Design the ring that holds down the diaphragm of an air spring under a measuring table. It also guides the diaphragm's fold, and the table lands on it when the air is off. Heights are from the top of the 168 mm plate beneath it.

- The diaphragm's rim is 147 mm across and 1.4 mm thick, and must be pinched to 1.2 mm.
- The piston inside is 112 mm across. The fold needs 10 mm between the walls. It lies on this part's wall up to 13 mm high, and its crown reaches 18 mm.
- A flat steel plate, 168 mm across, lands 22 mm above the datum with 5.9 kN.
- Six M5 cap screws with heads 5 mm high go down to threads on a 156 mm circle.
- With the piston at its upper stop, 5.5 bar over a 146.6 mm seal lifts the clamped parts with 9.3 kN.
- Production is 160 a year.

The diaphragm needs an even pinch and a smooth wall to roll on. A turned ring in anodised 6061-T6 gives both.

The bore is 112 + 2 × 10 = 132 mm. It stays straight up to the landing face, so the fold always has a wall beside it. The lower edge of the bore has a 2 mm radius, because the cloth-backed skin bends there under pressure.

A recess in the underside, 148 mm across and 1.2 mm deep, takes the rim. Outside it the ring sits metal to metal on the plate. The pinch is therefore set by the recess and not by how hard the screws are tightened.

Six M5 screws at 5 Nm clamp with about 5000/(0.2 × 5) = 5 kN each. That is 30 kN against 9.3 kN of lift.

The ring is 22 mm high to meet the landing plate. Its counterbores are 6 mm deep, so the heads lie 1 mm below the face. The landed table then presses on the ring with less than 1 MPa and never on the screws.

The model, in CadQuery:

```python
"""Clamp ring."""

import cadquery as cq

EDGE = 0.5
SLAB_T = 254
SLAB_TOP = 864
SLAB_Z = SLAB_TOP - SLAB_T
RAIL_TOP = 500
PLATE_T = 12
SCREW_HOLE = 5.5
SCREW_BORE = 9.5
SCREW_SINK = 6
BASE_Z = RAIL_TOP + PLATE_T
CAN_D = 168
CHAMBER_H = 46
RING_PCD = 156
RING_SCREWS = 6
RING_START = 15
TOP_Z = PLATE_T + CHAMBER_H
TOP_T = 6
RING_Z, RING_BORE = TOP_Z + TOP_T, 132
LOAD_Z = SLAB_Z - BASE_Z - PLATE_T
RING_H = LOAD_Z - RING_Z
PINCH = 1.2
SKIN_OUT = 147
SKIN_R = 2
BEAD_W = 3
CHANNEL_W = 4
OUTER_BEAD = SKIN_OUT - BEAD_W
RECESS_D = OUTER_BEAD + CHANNEL_W


def rims(part, d):
    """The circular edges of that diameter, lowest first."""
    return part.edges("%CIRCLE").filter(lambda e: abs(2 * e.radius() - d) < 0.01).sort(lambda e: e.Center().z)


ring = cq.Workplane("XY").circle(CAN_D / 2).circle(RING_BORE / 2).extrude(RING_H)
ring = ring.cut(cq.Workplane("XY").circle(RECESS_D / 2).extrude(PINCH))
ring = rims(ring, RING_BORE)[0].fillet(SKIN_R)
ring = rims(ring, CAN_D).chamfer(EDGE)
ring = (
    ring.faces(">Z")
    .workplane(origin=(0, 0, RING_H))
    .polarArray(RING_PCD / 2, RING_START, 360, RING_SCREWS)
    .cboreHole(SCREW_HOLE, SCREW_BORE, SCREW_SINK)
)

result = ring
```
